- Joins the end of an anti-roll bar to its drop link on a model buggy.
- Bar: round spring wire, 2.2 mm at the front axle and 2.4 mm at the rear. One part must suit both.
- Datum: centre of the link's joint, on the bar's axis. The bar ends 3.5 mm beyond it; on the other side it is straight for 10.6 mm, then bends.
- Link: a nylon eye that snaps over a 6.8 mm ball. The eye is 11.5 mm across and 4 mm wide, and must swing 28° each way.
- Force from the link: up to 70 N across the bar.
- It must not slip along the bar, and the owner must be able to remove it with a hex key.
- Mud and water.
- Four per car, 12,000 a year.

Ball and clamp are one turned piece in 6061 aluminium, anodised against the wet. A 2.5 mm bore takes either bar. The bar runs right through the ball, but it is 0.1 to 0.3 mm loose there and the screw pushes it to one side. When the link pulls the ball towards that same side, the 4.4 mm neck carries all 70 N: 70 x 4.5 = 315 N mm on a section of 7.5 mm³ gives 42 MPa, and 6061-T6 yields at about 240 MPa.

The clamp is a collar 8.4 mm across and 5 mm long. At 28° the eye's edge reaches 2 cos 28° + 5.75 sin 28° = 4.47 mm along the bar, so the collar starts at 4.5 mm. It ends at 9.5 mm, about 1 mm before the bend.

An M3 set screw grips the bar. The collar's wall is 2.95 mm thick, which hides a 3 mm screw. The thread goes right across, so the screw can enter from either side. The ball's far end is cut flat at 2.8 mm, and the bar shows 0.7 mm beyond it.

The model, in OpenSCAD:

```openscad
// Sway collar.

$fn = 96;

BALL_D = 6.8;
eps = 0.01;

difference() {
    // Ball with its neck and collar
    union() {
        sphere(d = BALL_D);
        cylinder(h = 4.5 + eps, r = 2.2);
        translate([0, 0, 4.5]) cylinder(h = 5, r = 4.2);
    }

    // Flat under the ball
    translate([-10, -10, -12.8]) cube([20, 20, 10]);

    // Axial bore and cross hole
    translate([0, 0, -5]) cylinder(h = 20, d = 2.5);
    translate([-5, 0, 7]) rotate([0, 90, 0]) cylinder(h = 10, d = 3);
}
```
